We need 10,000 a year of a part that holds two round steel plates apart in the base of a delivery robot. Take the top of the lower plate as datum: the underside of the upper plate is 144 mm above it. The lower plate is 6 mm thick and the upper 4 mm, and at each of five places both have a 6.6 mm hole on the same vertical line.

The laden robot weighs 785 N and a guest may lean on it with another 200 N; assume that one spacer can see all of it. A 200 N kick at the base also pushes one plate sideways against the other, shared by the five. The plates must come apart for repair, with access only from above and below. Indoors, dry.

Length is what matters here, because five spacers of unequal length would warp the deck. A piece of drawn 6061-T6 bar, faced at both ends on a lathe, gives 144 mm repeatably and needs no tooling.

Each end is tapped M6, 14 mm deep, with 2 mm of drilled room beyond. A screw from each side then holds the plates, and either can come off alone.

The bar is 16 mm in diameter. After the 0.5 mm chamfer this leaves a seat about 4 mm wide round the plate's hole. Strength is no issue: 985 N on the 173 mm² round the thread is 5.7 MPa. The kick gives 40 N each, or 40 × 72 = 2.9 N m at the ends, about 7 MPa.

The model, in CadQuery:

```python
"""Deck spacer."""

import cadquery as cq

PITCH = {2: 0.4, 3: 0.5, 4: 0.7, 5: 0.8, 6: 1, 12: 1, 16: 1, 22: 1}
TAP_ROOM = 2  # pitches of drilled hole beyond a blind thread
CHASSIS_Z = 96
CHASSIS_T = 6
DECK_Z = 246
CHASSIS_TOP = CHASSIS_Z + CHASSIS_T
SPACER_D = 16
SPACER_L = DECK_Z - CHASSIS_TOP
END_THREAD_L = 14


def tapped_blind(body, face, d, length):
    """Plain bore at the thread's major diameter, with the tap drill's room beyond the thread."""
    pitch = PITCH[d]
    return body.faces(face).workplane(origin=(0, 0, 0)).cboreHole(d - pitch, d, length, depth=length + TAP_ROOM * pitch)


bar = cq.Workplane("XY").circle(SPACER_D / 2).extrude(SPACER_L).edges("%CIRCLE").chamfer(0.5)
for end in ("<Z", ">Z"):
    bar = tapped_blind(bar, end, 6, END_THREAD_L)

result = bar
```
